Under the drive plate of a spin coater a 15 mm toothed belt runs at up to 6000 rpm from a pulley case to the motor, and hands and loose cables must be kept out of it. With the spindle axis as origin and the plate's underside as zero height, case and vacuum collar are 88 mm across, and the motor pulley, 46.6 across, stands at y = -150, moves 2 either way and reaches 26 down; round it the motor's nuts, on 10 mm washers, sit 31.8 from its axis in both x and y; posts of 25 mm stand at x = ±51, y = -201, and the base plate lies 98 down. For a belt change the guard has to come off downward, worked from above the plate; 40 are needed a year.

A folded trough, open at the top and toward the pulley case, covers belt and motor pulley in one piece. At forty a year it is laser-cut from 1.5 mm 5052 and bent, with notched corners so that no bend runs into another.

The motor's washers set its size, not the belt. They reach 31.8 + 5 = 36.8 to each side, and the trough's walls stand at 39.5. With the motor pushed fully back they reach y = -188.8, and the end wall's inner face is at -190.5. The floor passes 4.5 under the pulley and is cut out at least 1 mm clear of the vacuum collar.

Flanges 19 wide turn outward under the plate and stop 0.5 short of the posts. They hold four M4 clinch nuts, so the screws go in from above. The guard is 32 deep. After a drop of 26 it is clear of the pulley, still 40 above the base.

The model, in build123d:

```python
"""Belt guard. A trough round belt and motor pulley, screwed from above. Its floor lies on z = 0 and ends at the vacuum collar."""

from build123d import *

CLINCH = {3: (4.2, 6.3, 1.5), 4: (5.4, 7.9, 2), 5: (6.4, 8.7, 2)}  # shank, body, height
SHEET = 1.5
RELIEF = 4
PLATE_Z = 123
COLLAR_D = 88
GUARD_HALF, GUARD_Y0, GUARD_Y1, GUARD_Z, GUARD_FLANGE = 41, -192, -29, 91, 19
GUARD_SCREWS = [(x, y) for x in (-53, 53) for y in (-45, -160)]
DOWN = (Align.CENTER, Align.CENTER, Align.MAX)
PX = (1, 0, 0)
PY = (0, 1, 0)
NY = (0, -1, 0)
PZ = (0, 0, 1)
CUT = Mode.SUBTRACT


def at(x, y, z, way=PZ, x_dir=None):
    """A place whose z axis points along way."""
    return Plane((x, y, z), x_dir=x_dir or (PY if way[0] else PX), z_dir=way).location


def outline(points, plane=Plane.XY):
    """A closed outline; a third number rounds that corner."""
    with BuildSketch(plane) as sketch:
        Polygon(*[p[:2] for p in points], align=None)
        for x, y, radius in (p for p in points if len(p) > 2):
            fillet(sketch.vertices().sort_by_distance((x, y, 0))[0], radius)
    return sketch.sketch


def folded(points, t, plane=Plane.XY):
    """The section of a bent sheet that lies left of the path. A third number is that bend's inside radius, else t."""
    path = [Vector(*p[:2]) for p in points]
    ways = [(b - a).normalized() for a, b in zip(path, path[1:])]
    near, far = [], []
    for point, p, a, b in zip(points, path, ways[:1] + ways, ways + ways[-1:]):
        q = p + Vector(-a.Y - b.Y, a.X + b.X) * (t / (1 + a.dot(b)))
        inside, turn = (point[2] if len(point) > 2 else t), a.cross(b).Z
        near.append((p.X, p.Y, inside + t * (turn > 0)) if abs(turn) > 1e-6 else (p.X, p.Y))
        far.append((q.X, q.Y, inside + t * (turn < 0)) if abs(turn) > 1e-6 else (q.X, q.Y))
    return outline(near + far[::-1], plane)


def drill(places, d, depth):
    """Holes that go in at each place, against its z axis."""
    with Locations(*places):
        Cylinder(d / 2, depth, align=DOWN, mode=CUT)


def level(points, z, way=PZ):
    return [at(x, y, z, way) for x, y in points]


with BuildPart() as part:
    top, side, edge = PLATE_Z - GUARD_Z - SHEET, GUARD_HALF, GUARD_HALF + GUARD_FLANGE
    extrude(folded([(-edge, top), (-side, top), (-side, 0), (side, 0), (side, top), (edge, top)], SHEET, Plane.XZ.offset(-GUARD_Y1)), GUARD_Y1 - GUARD_Y0 - RELIEF, dir=NY)
    extrude(folded([(GUARD_Y0, top), (GUARD_Y0, 0), (GUARD_Y1, 0)], SHEET, Plane.YZ), side - RELIEF, both=True)
    extrude(outline([(-35, GUARD_Y1), (-18, -COLLAR_D / 2 - 1, 20), (18, -COLLAR_D / 2 - 1, 20), (35, GUARD_Y1)]), SHEET, dir=PZ, mode=CUT)
    drill(level(GUARD_SCREWS, top + SHEET), CLINCH[4][0], SHEET)

result = part.part
```
